Inside each hollow arm of an octocopter, this shelf carries two motor speed controllers, one above and one below. The arm's side plates are 50 mm apart and 2 mm thick. Each has two slots 10.1 by 2.1 mm, with centres at 0 and 88 mm along the shelf. Each controller measures 66 by 34 by 12 mm, weighs 30 g and is centred at 42 mm. The lower one is bound by two cable ties 3.6 mm wide and 1.1 mm thick, and the upper sits on a foam pad 44 by 25 by 2.3 mm. The lower controller's supply and signal leads must rise past the shelf's inner end, where 6 mm posts stand at -17 mm. Both controllers run warm. The aircraft takes four shelves, so 600 are made a year.

The load is only 60 g, so the shelf's real work is to locate two controllers and keep the side plates square. I rout it from 2 mm phenolic laminate, which insulates and stands the warmth.

The body is 50 mm wide, to bear on both side plates, and runs from -8.5 to 96.5 mm, clear of the posts. Four tabs 10 mm long enter the slots, with reliefs at their roots so that the shoulders sit flat.

The tie slots lie at 16 and 68 mm. Their inner edges are 34 mm apart, the controller's own width, so the ties pull straight down its sides. Between the ties 48 mm stays free for the 44 mm pad. That pad is thicker than a tie, so the upper controller clears the ties by 1.2 mm.

A notch 30 mm wide and 13.5 mm deep in the inner end lets the lower leads come up, and leaves a 10 mm shoulder on each side.

The model, in FreeCAD:

```python
"""Controller shelf."""

import FreeCAD as App
import Part
from FreeCAD import Vector

PLATE = 2
RELIEF_R = 0.85
EDGE_R = 2
BREAK = 0.3
ARM_INSIDE = 50
SHELF_ENDS = (-8.5, 96.5)
SHELF_TAB, SHELF_TABS = 10, (0, 88)
SHELF_NOTCH = (13.5, 30)  # lets the lower controller's leads pass
ESC_SIZE = (66, 34, 12)
ESC_AT = 42
TIE_PITCH = 52
TIE_SLOT = (7, 3.4)


def mirrored(half):
    return [*half, *((-x, y) for x, y in reversed(half))]


def add_tabs(plate, places, length, depth=PLATE):
    """Each tab stands on its place's x axis and points along its y; its corners lead it in."""
    half = [(length / 2, 0), (length / 2, depth - BREAK), (length / 2 - BREAK, depth)]
    points = [Vector(x, y, 0) for x, y in mirrored(half)]
    tabs, reliefs = [], []
    for place in places:
        corners = [place.multVec(point) for point in points]
        outline = Part.makePolygon([*corners, corners[0]])
        tabs.append(Part.Face(outline).extrude(Vector(0, 0, PLATE)))
        for side in (-1, 1):
            center = place.multVec(Vector(side * (length / 2 + RELIEF_R), 0, 0))
            reliefs.append(Part.makeCylinder(RELIEF_R, PLATE, center))
    return plate.cut(reliefs).fuse(tabs).removeSplitter()


def both_edges(x, half_width):
    return [
        App.Placement(Vector(x, half_width, 0), App.Rotation()),
        App.Placement(Vector(x, -half_width, 0), App.Rotation(Vector(0, 0, 1), 180)),
    ]


def slot(x, y, length, width):
    r = width / 2
    half = length / 2 - r
    wire = Part.Wire([
        Part.makeLine(Vector(x - half, y - r, 0), Vector(x + half, y - r, 0)),
        Part.Arc(Vector(x + half, y - r, 0), Vector(x + half + r, y, 0), Vector(x + half, y + r, 0)).toShape(),
        Part.makeLine(Vector(x + half, y + r, 0), Vector(x - half, y + r, 0)),
        Part.Arc(Vector(x - half, y + r, 0), Vector(x - half - r, y, 0), Vector(x - half, y - r, 0)).toShape(),
    ])
    return Part.Face(wire).extrude(Vector(0, 0, PLATE))


start, end = SHELF_ENDS
shelf = Part.makeBox(end - start, ARM_INSIDE, PLATE, Vector(start, -ARM_INSIDE / 2, 0))
shelf = add_tabs(shelf, [place for x in SHELF_TABS for place in both_edges(x, ARM_INSIDE / 2)], SHELF_TAB)

notch = Part.makeBox(2 * SHELF_NOTCH[0], SHELF_NOTCH[1], PLATE,
                     Vector(start - SHELF_NOTCH[0], -SHELF_NOTCH[1] / 2, 0))
notch = notch.makeFillet(EDGE_R, [e for e in notch.Edges if e.BoundBox.ZLength > PLATE / 2])

tie_y = (ESC_SIZE[1] + TIE_SLOT[1]) / 2
slots = [slot(ESC_AT + i * TIE_PITCH / 2, j * tie_y, *TIE_SLOT) for i in (-1, 1) for j in (-1, 1)]

result = shelf.cut([notch, *slots])
Part.show(result)
```
